In a mains tool the thumb slider sits near the front of the motor and the switch near the back. This part carries the slider's movement past the motor. Lengths are from the slider's stem, heights from the link's face next to the motor winding.

- Travel 6 mm; the switch's pin, 4 mm thick, is 115.5 mm behind the stem. The switch is lowered in from above, after the link.
- On the way the link passes through a wall opening 8.8 mm high and 2.9 mm wide.
- The slider's stem is two sprung legs, together 6 x 4 mm, with barbs 5 mm across whose shoulders stand 1.65 mm above the link's inner face. It must snap in and still rock 4.5 degrees.
- A return spring, 5 mm across and 15 mm long when fitted, starts 65.5 mm behind the stem and pushes the link back with 4 to 8 N.
- Live parts are close by, and the air is warm.
- 40,000 a year.

Beside live parts the link has to insulate and resist flame, so it is moulded in PA6-GF30 V0. It is a flat strip, 2 mm thick and 8.3 mm wide, with about 0.2 mm above and below in the wall opening.

The front end is thickened to 3.8 mm and has a 6.3 x 4.1 mm slot for the slider's legs. A wider pocket on the inner face gives the barbs a ledge at 1.95 mm. The 0.3 mm between ledge and barbs lets the slider rock.

The spring lies inside a window in the strip, 5.2 mm high, so it pushes in line with the link and stands out only 1.5 mm on either face. The two bars beside it carry 8 N at little more than 1 MPa.

At the rear a 4.16 mm fork is open at the top, and the switch's pin drops into it as the switch is fitted. All openings run through the flat or open on one face, so the mould needs no slides.

The part in FreeCAD (millimetres):

```python
"""Switch link. z = 0 is its face toward the field; the slider's stem is at the origin."""

import math

import FreeCAD as App
import Part
from FreeCAD import Vector

STEM_X = 131.5
LINK_T = 2
LINK_SPRING_X = 197
LINK_SPRING_D = 5
LINK_SPRING_L = 15
TOGGLE_X = 247


def barb_room():
    return Part.makeBox(6.6, 5.6, 1.95, Vector(-3.3, -2.8, 0))


def tapered_head(length, width, height, radius, taper):
    """Block with rounded corners, its sides leaning in by taper degrees."""
    inset = height * math.tan(math.radians(taper))
    x, y = length / 2, width / 2
    cx, cy = x - radius, y - radius

    along = Part.makePolygon([
        Vector(-x, -cy, 0),
        Vector(x, -cy, 0),
        Vector(x - inset, -cy, height),
        Vector(-x + inset, -cy, height),
        Vector(-x, -cy, 0),
    ])
    across = Part.makePolygon([
        Vector(-cx, -y, 0),
        Vector(-cx, y, 0),
        Vector(-cx, y - inset, height),
        Vector(-cx, -y + inset, height),
        Vector(-cx, -y, 0),
    ])
    body = Part.Face(along).extrude(Vector(0, 2 * cy, 0))
    parts = [Part.Face(across).extrude(Vector(2 * cx, 0, 0))]

    corners = [(cx, cy, 0), (-cx, cy, 90), (-cx, -cy, 180), (cx, -cy, 270)]
    for px, py, angle in corners:
        corner = Part.makeCone(
            radius, radius - inset, height, Vector(0, 0, 0), Vector(0, 0, 1), 90
        )
        corner.rotate(Vector(0, 0, 0), Vector(0, 0, 1), angle)
        corner.translate(Vector(px, py, 0))
        parts.append(corner)
    return body.multiFuse(parts).removeSplitter()


fork, seat, window = TOGGLE_X - STEM_X, LINK_SPRING_X - STEM_X, LINK_SPRING_D / 2 + 0.1

link = Part.makeBox(fork + 14, 8.3, LINK_T, Vector(-8, -8.3 / 2, 0))
link = link.makeFillet(1, [e for e in link.Edges if e.BoundBox.ZLength > LINK_T / 2])
head = tapered_head(16, 10.7, 3.8, 1, 1)
stem_hole = Part.makeBox(6.3, 4.1, 4, Vector(-6.3 / 2, -4.1 / 2, 0))
spring_window = Part.makeBox(
    LINK_SPRING_L + 1, 2 * window, LINK_T, Vector(seat - 1, -window, 0)
)
toggle_slot = Part.makeBox(4.16, 5.5, LINK_T, Vector(fork - 4.16 / 2, -0.5, 0))

result = (
    link.fuse(head)
    .cut(stem_hole)
    .cut(barb_room())
    .cut(spring_window)
    .cut(toggle_slot)
    .removeSplitter()
)
Part.show(result)
```
